Front and back, a long rail forms the lower edge of a two-person glove box. It holds the floor and one upright pane.

- Datum: outer lower edge, and mid-length. The rail fills the 1705 mm between two corner blocks 20 mm square, whose plugs are 16.7 mm square and 22 mm long.
- Floor: edge 4 mm thick, centred 5 mm up, ending 24 mm in from the outer face. At mid-length a key 20 mm wide reaches on to 12 mm from that face. The rail must hold this key lengthwise but let it slide in and out.
- Upright pane: 5 mm thick, centred 5 mm in, lower edge 24 mm up. Pane and floor sit in rubber linings.
- Nine stick-on feet, 20 mm across, sit on a line 16 mm in.
- Two people lift the box by the ends of its base. It is estimated at 47 kg, so each rail carries 230 N along its length.
- Production: 200 a year.

A rail that holds two panels along 1.7 m has the same section throughout, so it is extruded in 6063-T6, sawn to 1705 mm, milled at one spot and anodised.

The section is a 20 mm tube with 1.5 mm walls. Its 17 mm hollow takes the corner plugs. Two pairs of 12 mm lips form 7 mm grooves, one facing the floor and one facing up. The panel edges stop 4 mm short of the groove bottoms, so 8 mm is held. The lowest lip lies flush with the tube and gives a 32 mm wide underside for the feet.

A slot through the groove bottom at mid-length takes the floor's key. It is 23 x 5 mm with round ends, which leaves the 20 x 4 mm key about 0.5 mm each way. The floor's middle stays put while its ends grow.

Lifted by its ends, the rail sees 230 × 1.705 / 8 = 49 N m. The section is lopsided, so the rail bows outward as it sags. That makes about 66 MPa at the slotted section, against 59 MPa if it bent straight down, without any help from the pane, and well below yield.

The model, in build123d:

```python
"""Bottom rail, stood on end: X points in from the outer face, Y up and Z along the rail."""

from math import cos, radians, sin
from build123d import *

WIDTH = 1745
CORE = 20
LIP = 12
EDGE_R = 1.5
WALL, GROOVE = 1.5, 7
FACE, PANE_MID = CORE + LIP, WALL + GROOVE / 2
SQUARE = (90, CORE)
RAIL_L = WIDTH - 2 * CORE
KEY_SLOT = (23, 5)
Z = Vector(0, 0, 1)
LOW = (Align.CENTER, Align.CENTER, Align.MIN)


def bisector(angle):
    return Plane((0, 0, 0), z_dir=(sin(radians(angle / 2)), -cos(radians(angle / 2)), 0))


def kite(angle, arm, inset=0):
    """The tube of a frame bar, or what lies inset within it."""
    with BuildSketch() as sketch:
        with Locations((0, inset)):
            Rectangle(arm - inset, CORE - 2 * inset, align=Align.MIN)
        split(bisect_by=bisector(angle))
        mirror(about=bisector(angle))
        if not inset:
            fillet(vertices().sort_by_distance((0, 0, 0))[0], EDGE_R)
    return sketch.sketch


def lips(arm, depth=LIP):
    with BuildSketch() as sketch:  # the die rounds their tips to R0.4
        with Locations((arm, 0), (arm, WALL + GROOVE)):
            Rectangle(depth, WALL, align=Align.MIN)
    return sketch.sketch


def frame_section(angle, arm, grooves=2):
    with BuildSketch() as sketch:
        add(lips(arm))
        if grooves == 2:
            mirror(about=bisector(angle))
        add(kite(angle, arm))
        add(kite(angle, arm, WALL), mode=Mode.SUBTRACT)
    return sketch.sketch


def bar(section, length, notches=(), holes=()):
    with BuildPart() as part:
        extrude(section, length / 2, both=True)
        for way, end in notches:
            with Locations(way * CORE + Z * end * length / 2):
                Box(FACE, FACE, 2 * LIP if end else length, align=(Align.MIN, Align.MIN, Align.CENTER), mode=Mode.SUBTRACT)
        for mouth, way, d, depth in holes:
            with Locations(Plane(mouth, z_dir=way)):
                Cylinder(d / 2, depth, align=LOW, mode=Mode.SUBTRACT)
    return part.part


def frame_bar(length, notches=(), holes=()):
    return bar(frame_section(*SQUARE), length, notches, holes)


def make_long_rail():
    return frame_bar(RAIL_L)


with BuildPart() as part:
    add(make_long_rail())
    with BuildSketch(Plane.YZ.offset(CORE)):
        with Locations((PANE_MID, 0)):
            SlotOverall(*KEY_SLOT, rotation=90)
    extrude(amount=-WALL, mode=Mode.SUBTRACT)

result = part.part
```
